Light from a small blue lamp has to leave a car alarm remote through a round-ended window, 5 x 2 mm, in a front wall 1.2 mm thick. The part goes in from inside; behind the wall a soft rubber seat, 0.8 mm back from the wall's inner face, presses it forward, within a round-ended recess 7.1 x 2.9 mm centred on the window and with a 3.6 x 1.8 mm light hole in its floor. It must not fall out when the remote is dropped or be pushed in by a thumb, it meets splashes and pocket wear, and 100,000 are needed a year.

Tinted clear polycarbonate withstands drops better than acrylic, and injection moulding in a polished cavity leaves it clear without further work.

The body is 4.8 x 1.8 mm, 0.1 mm clear of the window all round, and 1.2 mm deep, so it ends flush with the face. Its front edge is rounded by 0.4 mm.

A flange of 5.8 x 2.8 mm overlaps the window's edge by 0.4 mm and stops the lens from leaving outward. At 0.8 mm thick it fills the space to the rubber, which backs it against a thumb.

The gate sits on the flange's end, out of sight, where the recess has about 0.65 mm to spare for its stub. The lens is symmetrical end to end, so it can go in either way round.

The part in CadQuery (millimetres):

```python
"""Lens."""

import cadquery as cq

WALL = 1.2
DRAFT = 2
PLAY = 0.1
LAMP_L = 5
LAMP_W = 2
FLANGE = 0.4
FLANGE_T = 0.8
LENS_EDGE = 0.4

lens = (
    cq.Workplane("XY")
    .slot2D(LAMP_L - 2 * PLAY, LAMP_W - 2 * PLAY)
    .extrude(WALL, taper=DRAFT)
    .faces(">Z")
    .edges()
    .fillet(LENS_EDGE)
)

flange = (
    cq.Workplane("XY")
    .slot2D(LAMP_L + 2 * FLANGE, LAMP_W + 2 * FLANGE)
    .extrude(-FLANGE_T, taper=DRAFT)
)

result = lens.union(flange)
```
